A 20 inch propeller of glass-filled nylon is clamped on a motor's M8 shaft by a lock nut. Something has to spread the nut's force over the hub.

- Hub: 38 mm diameter, flat front face, 8.1 mm bore.
- Nut: 13 mm across flats, 15 mm across corners.
- Clamp force: 1.5 kN, so that friction carries the motor's 2 N m peak torque.
- Keep the pressure on the nylon under 5 MPa, so the clamp doesn't slacken as the plastic creeps.
- The thread has room for a part up to 5 mm thick.
- Used outdoors in rain, at up to 6500 rpm, so it must run true.
- Two per aircraft, 60 a year.

Under the nut alone, 1.5 kN on about 94 mm² would press the nylon with 16 MPa. A 24 mm washer with an 8.2 mm bore has 400 mm² and brings that down to 3.8 MPa.

It must be stiff enough to use its whole face. Beyond the nut, 5.5 mm of it overhangs; at 3 mm thick the bending stress there is at most about 60 MPa, well within 6061-T6 aluminium.

Turning from bar makes bore and rim in one setting, so it runs true, and anodising protects it from rain. The outer edge is bevelled at 45 degrees above a 1 mm rim. That leaves a 20 mm flat on top, wider than the nut's corners.

The part in FreeCAD (millimetres):

```python
"""Propeller washer."""

import FreeCAD as App
import Part
from FreeCAD import Vector

PROP_WASHER_D, PROP_WASHER_T, PROP_WASHER_BORE = 24, 3, 8.2


def turned(profile):
    """Revolves (radius, length) about z."""
    points = [Vector(u, 0, v) for u, v in profile]
    face = Part.Face(Part.makePolygon(points + points[:1]))
    return face.revolve(Vector(0, 0, 0), Vector(0, 0, 1), 360)


r = PROP_WASHER_D / 2
washer = turned([(PROP_WASHER_BORE / 2, 0), (r, 0), (r, 1), (r - 2, PROP_WASHER_T), (PROP_WASHER_BORE / 2, PROP_WASHER_T)])

result = washer
Part.show(result)
```
